A robot's chest skin has decorative slots, and nobody should see the wiring through them. This piece closes the view from behind. Datum: centre line, with z measured up from the pelvis.

- The skin's rear face is flat out to x = ±35 at z = 31 and ±37.5 from z = 54 to 98.
- Slots lie between z = 28.8 and 89.4, at most 30.2 from the centre line. Two notches in the top edge, between x = 17.4 and 31.8 on each side, reach down to z = 91.4.
- A lamp lens, 7.5 x 10.2, is glued to the skin at z = 70.2 and must stay free.
- Two microphones, 4 mm in diameter, stand at x = ±2.4, z = 33 and need open air.
- The torso frame leaves 1.5 mm behind the skin. Its deck, from z = 97 to 98.5, closes the view through the notches at that height.
- It carries no load. Make 100 a year, for indoor use.

With 1.5 mm of depth and no load, a thin flat sheet glued to the skin is enough. I take 1 mm black PET, laser-cut. It needs no paint and cannot short a lead that touches it, and 0.5 mm stays free to the frame.

The sheet is 66 mm wide in its upper part, which overlaps the outermost slot by 2.8 mm and leaves a flat border of skin for the glue. It ends at z = 97, before the skin's top bend. Below z = 55 it tapers to 24 mm, following the narrowing slots.

The lamp opening is 8.3 x 11 mm, 0.4 mm larger than the lens all round, so both can be glued without fitting. The microphones share one 12 x 7 mm opening.

The model, in build123d:

```python
"""Chest backing. Black sheet behind the slots, open for lamp and microphones."""

from build123d import *

AXES = {"x": (1, 0, 0), "y": (0, 1, 0), "z": (0, 0, 1)}
T = 1.5  # thickness of the shoulder frame's deck; the sheet ends at its underside
SKIN = 1  # covers
DECK = 98.5  # top of the shoulder frame
WAIST_X = 35
FRAME_LOW = 55
STEM = 12
CHEST_Y = -32
WAIST_Z = 31
CHEST_VEE = [(6, 37), (13, 55.9), (24.5, 62.9), (24.5, 61.6), (15.5, 52.5), (6.8, 28.8)]
LAMP_WINDOW = (5.5, 8.2)
LAMP_WINDOW_Z = 70.2
MIC_Z = 33


def plane(axis, at):
    """The plane square to an axis. Sketches on it read (y, z), (x, z) or (x, y)."""
    return {"x": Plane.YZ.offset(at), "y": Plane.XZ.offset(-at), "z": Plane.XY.offset(at)}[axis]


def outline(points):
    """A polygon; a third number rounds that corner."""
    with BuildSketch() as sketch:
        Polygon(*[p[:2] for p in points], align=None)
        for u, v, radius in [p for p in points if len(p) == 3 and p[2]]:
            fillet(sketch.vertices().sort_by_distance((u, v, 0))[0], radius)
    return sketch.sketch


def symmetric(half):
    """A polygon from its right half."""
    return outline(half + [(-p[0], *p[1:]) for p in reversed(half) if p[0]])


def rect(u0, u1, v0, v1, radius=0):
    return outline([(u0, v0, radius), (u1, v0, radius), (u1, v1, radius), (u0, v1, radius)])


def window(centre, size, radius=0):
    (u, v), (wide, high) = centre, size
    return rect(u - wide / 2, u + wide / 2, v - high / 2, v + high / 2, radius)


def wall(axis, start, end, shape, mode=Mode.ADD):
    """Extrudes a sketch along an axis."""
    with BuildSketch(plane(axis, start)) as sketch:
        add(shape)
    extrude(sketch.sketch, amount=end - start, dir=AXES[axis], mode=mode)


def cut(axis, start, end, shape):
    wall(axis, start, end, shape, Mode.SUBTRACT)


with BuildPart() as backing:
    wall("y", CHEST_Y + SKIN, CHEST_Y + 2 * SKIN, symmetric([(STEM, WAIST_Z - 6, 3), (WAIST_X - 2, FRAME_LOW, 3), (WAIST_X - 2, DECK - T, 1)]))
    cut("y", CHEST_Y, CHEST_Y + 2 * SKIN, window((0, LAMP_WINDOW_Z), [size + 2.8 for size in LAMP_WINDOW]))
    cut("y", CHEST_Y, CHEST_Y + 2 * SKIN, rect(-CHEST_VEE[0][0], CHEST_VEE[0][0], MIC_Z - 3.3, MIC_Z + 3.7, 0.5))

result = backing.part
```
